Front half of a small drone camera's case, which tilts between two drums. Datum: the middle of the tilt axis; x left, z up, lens facing forward; millimetres.

- Back half meets it in the plane of the axis: 22.6 wide, 21 high, corners 3.2.
- Drums: 14.6 across, inner faces at x ±11.7.
- Left axle: 3.6 across with a flat on top, 1.3 from its axis, reaching in to x 9.7. Right axle: 6 across, reaching in to x -9. Each lies half in either case half.
- Sensor board, 17.4 x 14.6 x 0.8, front face 2 behind the axis; screw holes at (6.4, ±5.4), locating holes of 1.26 at (-6.9, ±6).
- Lens barrel: 11.4 across at x -2.2, ending 8.9 ahead.
- Travel must end 105° down and 75° up, on drum stops 15° above rearward: the left met from below, the right from above, at radius up to 9 and from 11.8 to 13.2 out along the axis.
- Motor torque: 5 mN m.
- 100,000 a year, unpainted.

The lens has to stay square to the tilt axis, so this half locates both the axles and the sensor board. It is injection-moulded ABS with 1.2 mm sides and a 1.65 mm face, drawn along the lens, and its colour comes from the material.

The hood runs 10 mm forward and narrows to a face of 21.8 x 18.6 mm. Ribs inside both flanks thicken them where the half seats for the axles lie. The flanks stand 0.4 mm clear of the drums.

The board rests on two posts and two screw bosses. The posts end in 1.2 mm dowels that pass through the board, set its angle, and go on into the back half to line it up. Two screws then clamp board and back together.

The lens opening starts 12.3 mm across and narrows inward to 11.82 mm, which leaves the 11.4 mm barrel 0.2 mm all round. An opening of 11.9 mm would narrow to 11.42 mm and leave only 0.01 mm, while the board can shift 0.03 mm on its dowels: the barrel could bind and push the lens off square.

Two small lugs stand out from the flanks, low on the left and high on the right, 7.7 to 9 mm from the axis. They meet the drum stops at 105° and 75°; at full motor torque each takes only about 0.6 N.

The part in build123d (millimetres):

```python
"""Camera front."""

import functools
import math
from build123d import *

CUT = Mode.SUBTRACT
WALL = 1.0
DRAFT = 0.7
TAPER = 1
LEAD_IN = 0.3  # chamfer at the mouth of a close fit
SHELL_PILOT = 1.35
SMALL_PILOT = 1.1
SMALL_BOSS = 3.2
SPIGOT_D = 3.6
SPIGOT_FLAT = 1.3
DRUM_IN = 11.7
PITCH_LUG = (7.7, 9, 12.9, 1.6)
CAMERA_FACE, CAMERA_WAIST, CAMERA_DEPTH, CAMERA_CORNER, CAMERA_WALL = (21.8, 18.6), (22.6, 21), 10, 3.2, 1.2
LENS_X, LENS_OPENING, LENS_STEP = -2.2, 12.3, 13  # the opening narrows to 11.82 round the lens barrel of 11.4
FACE_RIM, FACE_GROOVE = 0.8, (0.9, 0.35)
CAMERA_SCREWS, SENSOR_Y = ((6.4, 5.4), (6.4, -5.4)), 2
CAMERA_DOWELS, DOWEL_D, DOWEL_POST = ((-6.9, 6), (-6.9, -6)), 1.2, 2.1
IDLER_BEARING = (6, 10, 2.5)
THIN_BOARD = 0.8


def tan(degrees):
    return math.tan(math.radians(degrees))


def oblong(x0, x1, y0, y1, cut=0):
    return [(x1, y0, cut), (x1, y1, cut), (x0, y1, cut), (x0, y0, cut)]


def centred(width, length, cut=0, at=(0, 0)):
    return oblong(at[0] - width / 2, at[0] + width / 2, at[1] - length / 2, at[1] + length / 2, cut)


def inset(corners, by):
    """The outline moved inward by so much."""
    moved = []
    for a, (x, y, cut), b in zip([corners[-1], *corners], corners, [*corners[1:], corners[0]]):
        arrive, leave = math.atan2(y - a[1], x - a[0]), math.atan2(b[1] - y, b[0] - x)
        half_turn = math.remainder(leave - arrive, math.tau) / 2
        reach = by / math.cos(half_turn)
        moved.append((x - reach * math.sin(arrive + half_turn), y + reach * math.cos(arrive + half_turn), cut and max(cut - by * math.tan(half_turn), 0.2)))
    return moved


def ring(corners, z=0):
    """The outline as a wire at height z, or at one height for each corner."""
    heights = z if isinstance(z, (list, tuple)) else [z] * len(corners)
    points = [Vector(x, y, h) for (x, y, _), h in zip(corners, heights)]
    ways = [(b - a).normalized() for a, b in zip(points, points[1:] + points[:1])]
    edges = []
    for k, (point, (_, _, cut)) in enumerate(zip(points, corners)):
        after = (k + 1) % len(points)
        if cut:
            edges.append(Edge.make_tangent_arc(point - ways[k - 1] * cut, ways[k - 1], point + ways[k] * cut))
        edges.append(Edge.make_line(point + ways[k] * cut, points[after] - ways[k] * corners[after][2]))
    return Wire(edges)


def skin(*rings):
    return Solid.make_loft(list(rings), ruled=True)


def prism(corners, z0, z1, draft=DRAFT, on=Plane.XY, true_at=None):
    """The outline drawn from z0 to z1, narrowing by the draft as it goes; it has its own size at z0, or at true_at."""
    if not draft:
        return on * Solid.extrude(Face(ring(corners, z0)), (0, 0, z1 - z0))
    start, way = z0 if true_at is None else true_at, math.copysign(tan(draft), (z1 - z0) * draft)
    return on * skin(*(ring(inset(corners, (z - start) * way), z) for z in (z0, z1)))


def pin(d, z0, z1, at=(0, 0), draft=TAPER, on=Plane.XY):
    """A round boss or hole, d across at z0, narrowing by the draft toward z1."""
    foot, length = Plane((at[0], at[1], z0), (1, 0, 0), (0, 0, z1 - z0)), abs(z1 - z0)
    return on * (Solid.make_cone(d / 2, d / 2 - length * tan(draft), length, foot) if draft else Solid.make_cylinder(d / 2, length, foot))


def keyed(d, flat, z0, z1, on=Plane.XY):
    """A round seat with one flat, on its +y side."""
    return on * pin(d, z0, z1, draft=0).cut(prism(oblong(-d, d, flat, d), z0, z1, 0))


def mouth(d, z, inward, at=(0, 0), on=Plane.XY):
    """The lead-in of a bore of that diameter, which opens at z and runs up (1) or down (-1) from there."""
    return pin(d + 2 * LEAD_IN + 0.2, z - 0.1 * inward, z + (LEAD_IN + 0.1) * inward, at, 45, on)


def keyed_seat(d, flat, floor, face, on=Plane.XY):
    """A keyed seat that opens at face, with a lead-in all round, over its flat too."""
    inward = math.copysign(1, floor - face)
    slope = prism(oblong(-d, d, -d, flat), face - 0.1 * inward, face + (LEAD_IN + 0.1) * inward, 45, true_at=face + LEAD_IN * inward)
    return on * keyed(d, flat, floor, face - 0.1 * inward).fuse(common(mouth(d, face, inward), slope))


def pair(shape):
    """A feature and its twin on the other side."""
    return [shape, shape.mirror(Plane.YZ)]


def common(a, b):
    found = a.intersect(b)
    solids = [solid for shape in (found if isinstance(found, list) else [found]) for solid in shape.solids()]
    return solids[0] if len(solids) == 1 else Compound(solids)


FORWARD = Plane.XZ
LEFTWARD, RIGHTWARD = Plane.YZ, Plane((0, 0, 0), (0, -1, 0), (-1, 0, 0))


def pilot_hole(at, face, depth=5.6, d=SHELL_PILOT):
    return pin(d + 0.06, face, face + depth, at, DRAFT)


def spigot_seat(floor, face, on=Plane.XY):
    return keyed_seat(SPIGOT_D + 0.08, SPIGOT_FLAT + 0.04, floor, face, on)


def camera_hubs(case, on):
    """The ribs inside both flanks of a camera case that carry its axles."""
    half = CAMERA_WAIST[0] / 2
    return pair(common(case, prism(oblong(half - 2.2, half, -4.1, 4.1), 0, 12, -DRAFT, on)))


def camera_axles():
    flank, bore = CAMERA_WAIST[0] / 2, IDLER_BEARING[0] + 0.04
    return [spigot_seat(DRUM_IN - 3.2, flank, LEFTWARD), pin(bore, DRUM_IN, DRUM_IN - 3.2, draft=0, on=RIGHTWARD).fuse(mouth(bore, flank, -1, on=RIGHTWARD))]


def pitch_lugs():
    """Low on the left flank and high on the right one; their backs meet the drums' lugs."""
    inner, outer, reach, thick = PITCH_LUG
    lug = prism(oblong(CAMERA_WAIST[0] / 2 - 1.1, reach, -outer, -inner), 0, thick + 0.6, TAPER, FORWARD)
    return [lug, lug.rotate(Axis.Y, 180)]


def camera_hood(wall=0):
    waist, face = inset(centred(*CAMERA_WAIST, CAMERA_CORNER), wall), inset(centred(*CAMERA_FACE, CAMERA_CORNER), wall)
    rows = [(waist, 0), (inset(waist, 0.1), 5.5), *([(face, CAMERA_DEPTH - wall - 0.5)] if wall else [(face, CAMERA_DEPTH - 0.5), (inset(face, 0.45), CAMERA_DEPTH)])]
    return FORWARD * skin(*(ring(corners, y) for corners, y in rows))


@functools.cache
def make_camera_front():
    with BuildPart() as case:
        add(camera_hood())
        add(camera_hood(CAMERA_WALL), mode=CUT)
        # Face: a rim, a groove round the front plate, and the stepped opening for the lens
        rim, (groove, depth) = inset(centred(*CAMERA_FACE, CAMERA_CORNER), FACE_RIM), FACE_GROOVE
        add(prism(rim, CAMERA_DEPTH, CAMERA_DEPTH - depth, 10, FORWARD), mode=CUT)
        add(prism(inset(rim, groove), CAMERA_DEPTH - depth, CAMERA_DEPTH - 0.05, 10, FORWARD))
        add([pin(LENS_STEP, CAMERA_DEPTH, CAMERA_DEPTH - depth, (LENS_X, 0), 10, FORWARD), pin(LENS_OPENING, CAMERA_DEPTH - depth, CAMERA_DEPTH - CAMERA_WALL - 0.5, (LENS_X, 0), 10, FORWARD)], mode=CUT)
        add([*camera_hubs(camera_hood(WALL / 2), FORWARD), *pitch_lugs()])
        # Posts that seat the sensor board; their dowels clock it, and set the back on the front
        for at in CAMERA_DOWELS:
            dowel_end = -SENSOR_Y - THIN_BOARD - 1.4
            add([pin(DOWEL_POST, -SENSOR_Y, CAMERA_DEPTH - 1.2, at, -DRAFT, FORWARD), pin(DOWEL_D, -SENSOR_Y, dowel_end + LEAD_IN, at, 0, FORWARD), pin(DOWEL_D, dowel_end + LEAD_IN, dowel_end, at, 35, FORWARD)])
        add([pin(SMALL_BOSS, -SENSOR_Y, CAMERA_DEPTH - 1.2, at, -TAPER, FORWARD) for at in CAMERA_SCREWS])
        add([*camera_axles(), *(FORWARD * pilot_hole(at, -SENSOR_Y, 5, SMALL_PILOT) for at in CAMERA_SCREWS)], mode=CUT)
    return case.part


result = make_camera_front()
```
